- Needed: 40,000 a year, two per pipe elbow.
- Purpose: clamp the flared end of a PFA tube onto the elbow's nose, and release it again. Datum: this part's rim, facing the elbow, when tight.
- Elbow: male 3/4-20 UNEF thread reaching 13.8 mm in from the rim, with a 0.5 mm root radius at a 22 mm collar 1.5 mm behind the rim. That gap is for retightening.
- Flare: sleeve 17.2 mm outside, starting at 16.3 mm. Its outer 45° cone narrows from 17.1 mm at 23.4 mm to 12.7 mm at 25.6 mm, with a 2.9 mm radius rounding its wide end. The tube behind it measures up to 12.8 mm.
- Load: 780 N along the axis, at a rated 2.6 N m. It is turned by a gloved hand or an open-ended spanner. Line pressure adds up to 164 N.
- Room: 30 mm diameter, because a second one stands at right angles; 33 mm long.
- Surroundings: acid, ammonia and solvent fumes, splashes, up to 130 °C. The liquid doesn't touch it.

Since the liquid never reaches this part, stiffness can decide: PVDF is about three times as stiff as PFA and creeps less. Its resistance to ammonia and some solvents has to be tested. The nut is injection moulded along its axis on an unscrewing core.

The thread runs 16.5 mm deep, so it still covers the elbow's thread after 1.5 mm of retightening. A 0.8 mm lead-in clears the root radius at the collar. Beyond the thread, a 17.6 mm chamber turns freely round the flare.

The 45° seat starts at 16 mm diameter and is set 0.05 mm into the flare for preload. The 13.1 mm exit hole slides on the tube but can't pass the flare.

Outside, a 28.5 mm barrel gives about 4.5 mm of wall over the thread. The 24 mm hexagon measures 27.7 mm over its corners, so it stays within the barrel's diameter. The 28.9 mm band at the rim ends in a step, because a groove would be an undercut. Barrel and band have 0.7° of draft, the flats 0.5°.

The model, in FreeCAD:

```python
"""Nut."""

import FreeCAD as App
import Part
from FreeCAD import Vector
from math import cos, radians, sin, sqrt, tan

DRAFT = 0.5  # on flats and cores
TAPER = tan(radians(DRAFT))
BLEND_R = 0.5
COLLAR_AT = 15.2  # the elbow's collar; a size that ends in _AT runs from where the elbow's axes cross, not from the rim
THREAD_D = 19.05  # 3/4-20 UNEF
LEAD_IN = 0.8
NOSE_D = 14.3  # takes the flare of 1/2 x 0.062 in tube
TIP_AT = 41.9
TIP_CHAMFER = 0.2  # lets the tip drain into the bore
TIP_BORE = 9.7
TIP_D = TIP_BORE + 2 * TIP_CHAMFER
FLARE_AT = TIP_AT - (NOSE_D - TIP_D) / 2
NUT_L = 28.6
BARREL_D = 28.5
BARREL_L = 23.8
BARREL_R = 4
BARREL_DRAFT = 0.7
BAND_D = 28.9  # its edge is a step, since a groove would be an undercut
BAND_W = 2.2
HEX_AF = 24
NUT_GAP = 1.5  # take-up for tolerances, the give of the PFA and retightening after creep
THREAD_L = 16.5
CHAMBER_D = 17.6  # turns freely round the flare
SEAT_D = 16
EXIT_D = 13.1  # slides on 1/2 in tube of up to 12.8
EXIT_CHAMFER = 0.25  # leads the tube in
PRELOAD = 0.05  # the seat presses into the flare
NUT_AT = COLLAR_AT + NUT_GAP
FLARE_WALL = 1.4  # flaring stretches and thins the wall
SQUEEZE = 0.12  # share of the wall that the tightened nut has flattened on the tip


def seat_at(d):
    """Where the flare's outer 45 degree cone, on which the nut bears, has this diameter."""
    return FLARE_AT + FLARE_WALL * (1 - SQUEEZE) * sqrt(2) + (NOSE_D - d) / 2


def hexagon(af, z):
    """A hexagon of this width across flats at this height, with a corner on +x."""
    r = af / 2 / cos(radians(30))
    corners = [Vector(r * cos(radians(a)), r * sin(radians(a)), z) for a in range(0, 360, 60)]
    return Part.makePolygon(corners + corners[:1])


def corner_arc(before, corner, after, r):
    """The arc that rounds the corner between two neighbouring points."""
    u = (before - corner).normalize()
    v = (after - corner).normalize()
    half = u.getAngle(v) / 2
    reach = r / tan(half)
    middle = corner + (u + v).normalize() * (r / sin(half) - r)
    return Part.Arc(corner + u * reach, middle, corner + v * reach)


band, barrel, thread, chamber, hole = BAND_D / 2, BARREL_D / 2, THREAD_D / 2, CHAMBER_D / 2, EXIT_D / 2
seat_low, seat_high = (seat_at(d) - NUT_AT - PRELOAD for d in (SEAT_D, EXIT_D))
exit_draft = (NUT_L - seat_high) * TAPER
taper = tan(radians(BARREL_DRAFT))

# Band, barrel, rounded shoulder and hexagon
nut = Part.makeCone(barrel, barrel - BARREL_L * taper, BARREL_L)
shoulder = max(nut.Edges, key=lambda e: e.CenterOfMass.z)
nut = nut.makeFillet(BARREL_R, [shoulder])
nut = nut.fuse(Part.makeCone(band, band - BAND_W * taper, BAND_W))
hex_low = hexagon(HEX_AF + 2 * BARREL_R * TAPER, BARREL_L - BARREL_R)
hex_high = hexagon(HEX_AF - 2 * (NUT_L - BARREL_L) * TAPER, NUT_L)
nut = nut.fuse(Part.makeLoft([hex_low, hex_high], True, True)).removeSplitter()

# Lead-in, thread, flare chamber, seat and exit hole
chamber_start = Vector(chamber + (seat_low - THREAD_L) * TAPER, 0, THREAD_L + LEAD_IN)
chamber_end = Vector(chamber, 0, seat_low)
seat_start = Vector(SEAT_D / 2, 0, seat_low)
seat_end = Vector(hole + exit_draft, 0, seat_high - exit_draft)
exit_end = Vector(hole, 0, NUT_L - EXIT_CHAMFER)
chamber_blend = corner_arc(chamber_start, chamber_end, seat_start, BLEND_R)
exit_blend = corner_arc(seat_start, seat_end, exit_end, BLEND_R)
section = Part.Wire([
    Part.makePolygon([
        Vector(0, 0, 0),
        Vector(thread + LEAD_IN, 0, 0),
        Vector(thread, 0, LEAD_IN),
        Vector(thread, 0, THREAD_L),
        chamber_start,
        chamber_blend.StartPoint,
    ]),
    chamber_blend.toShape(),
    Part.makePolygon([chamber_blend.EndPoint, seat_start, exit_blend.StartPoint]),
    exit_blend.toShape(),
    Part.makePolygon([
        exit_blend.EndPoint,
        exit_end,
        Vector(hole + EXIT_CHAMFER, 0, NUT_L),
        Vector(0, 0, NUT_L),
        Vector(0, 0, 0),
    ]),
])
core = Part.Face(section).revolve(Vector(0, 0, 0), Vector(0, 0, 1), 360)

result = nut.cut(core)
Part.show(result)
```
